Please design the member that keeps the two side walls of a small outdoor crawler parallel between its main bulkheads. The walls are 3 mm sheet, with inner faces 214 mm apart. At each position an M5 × 12 button screw comes through a 5.5 mm hole in either wall, on a common axis.

Take that axis as datum. A chute's floor passes 5.3 mm above it, so nothing may stand higher. Light cables lie across the members and must not be cut.

If someone lifts the 40 kg machine by its walls, allow 400 N along the axis, either way. It works in salt air and rain. Three go into each machine, 36 a year.

The job is to hold 214 mm between two sheets, with a screw at each end and at most 5.3 mm of radius. A round bar does this with the least work: 6061-T6 bright bar, faced to 214 mm and tapped M5 at both ends, then powder coated with both threads plugged.

The diameter is 10 mm, which leaves 0.3 mm under the chute, or about 0.2 mm once some 0.08 mm of powder is on. The screws can sit 0.25 mm high in their 5.5 mm holes, which is more than that, so hold the bar down while they are tightened. Strength doesn't decide it. Beside the thread the section is π/4 × (10² − 5²) = 59 mm², so 400 N gives 7 MPa. What counts is 2.5 mm of wall round the thread and a flat end for the sheet to seat on.

The screws reach 12 − 3 = 9 mm into the bar. The threads are 16 mm deep, so a screw can't bottom before it clamps. Both ends have a 0.5 mm chamfer, and the round surface is kind to the cables.

The model, in build123d:

```python
"""Cross rod."""

from build123d import *

PITCH = {3: 0.5, 4: 0.7, 5: 0.8, 6: 1, 8: 1.25, 12: 1.75, 20: 1.5, 24: 1.5}
SHEET = 3
TIE_D = 10
HALF = 110
INNER = HALF - SHEET
Z = Vector(0, 0, 1)
UP = (Align.CENTER, Align.CENTER, Align.MIN)
CUT = Mode.SUBTRACT


def outline(points, radius=0):
    """A closed outline; a third number is that corner's radius."""
    with BuildSketch() as sketch:
        Polygon(*[p[:2] for p in points], align=None)
        for p in points:
            if r := p[2] if len(p) > 2 else radius:
                fillet(sketch.vertices().sort_by_distance((*p[:2], 0))[0], r)
    return sketch.sketch


def turned(profile, mode=Mode.ADD):
    """Revolves (radius, z) points about z."""
    revolve(Plane.XZ * outline(profile), Axis.Z, mode=mode)


def drill(d, depth, points, way, mode=CUT):
    with Locations(*[Plane(p, z_dir=way).location for p in points]):
        Cylinder(d / 2, depth, align=UP, mode=mode)


def blind(d, depth, core, floor, points, way):
    """A hole of d in a drilled one that ends in the drill's point."""
    drill(d, depth, points, way)
    drill(core, floor, points, way)
    with Locations(*[Plane(p, z_dir=way).offset(floor).location for p in points]):
        Cone(core / 2, 0, 0.3 * core, align=UP, mode=CUT)


def tap(d, depth, points, way):
    """Blind tapped holes, drilled three pitches deeper than the thread."""
    blind(d, depth, d - PITCH[d], depth + 3 * PITCH[d], points, way)


def bar_profile(d, z0, z1, lead=0.5):
    r = d / 2
    return [(0, z0), (r - lead, z0), (r, z0 + lead), (r, z1 - lead), (r - lead, z1), (0, z1)]


d = TIE_D
length = 2 * INNER
thread = 5
lead = 0.5

with BuildPart() as part:
    turned(bar_profile(d, -length / 2, length / 2, lead))
    for end in (-1, 1):
        tap(thread, 2 * thread + 6, [(0, 0, end * length / 2)], -Z * end)

result = part.part
```
